One side of a piezo objective scanner is open and shows a stack at 120 V. Cover it.

The scanner's side is 26 mm deep and 41 mm high. Take its lower rear corner as datum. Only the rear 4.8 mm is a fixed seat, with two M2 threads 3 mm forward of the datum, at heights 5 and 36 mm. Everything ahead of that lies 0.5 mm below the seat and includes leaves and a column that rise by about 0.1 mm. The cover must never touch them, even when someone presses its front edge with 10 N. It should not project beyond the side's outline. It is wiped with 70% ethanol. 200 a year.

The cover can be held only along its rear edge, so it has to be stiff enough to stand free over the moving parts. A flat 2 mm plate of aluminium 6061 does it. As a cantilever 21.2 mm long and 41 mm wide, it bends 10 × 21.2³ / (3 × 69,000 × 27.3) = 0.017 mm under the 10 N push, against a 0.5 mm gap.

The inside can therefore stay flat, with no step or lip. The outline matches the scanner's side, 26 × 41 mm, with 1 mm corners. Two countersunk M2 screws at the rear finish flush. Their heads are about 4.6 mm across, which leaves 0.7 mm to the rear edge. The plate is milled, tumbled and anodised black.

CAD program (FreeCAD, mm):

```python
"""Side cover. The datum, the lower rear corner of the scanner's side, is at (18, 50, 0); forward is -Y, up is +Z and outward is +X."""

import FreeCAD as App
import Part
from FreeCAD import Vector

CLEAR = {2: 2.4, 2.5: 2.9, 3: 3.4, 4: 4.5, 5: 5.5, 6: 6.6}
FLEXURE_W = 36
FLEXURE_Y = (24, 50)
FLEXURE_H = 41
SIDE_T = 2
SIDE_SCREWS = [Vector(FLEXURE_W / 2 + SIDE_T, 47, z) for z in (5, 36)]


def countersunk(shape, screws, d, grip):
    inward = Vector(-1, 0, 0)
    for screw in screws:
        shape = shape.cut(Part.makeCylinder(CLEAR[d] / 2, grip, screw, inward))
        shape = shape.cut(Part.makeCone(1.14 * d, 0, 1.14 * d, screw, inward))
    return shape


part = Part.makeBox(SIDE_T, FLEXURE_Y[1] - FLEXURE_Y[0], FLEXURE_H, Vector(FLEXURE_W / 2, FLEXURE_Y[0], 0))
part = part.makeFillet(1, [e for e in part.Edges if e.BoundBox.XLength > SIDE_T / 2])
part = countersunk(part, SIDE_SCREWS, 2, SIDE_T)

result = part
Part.show(result)
```
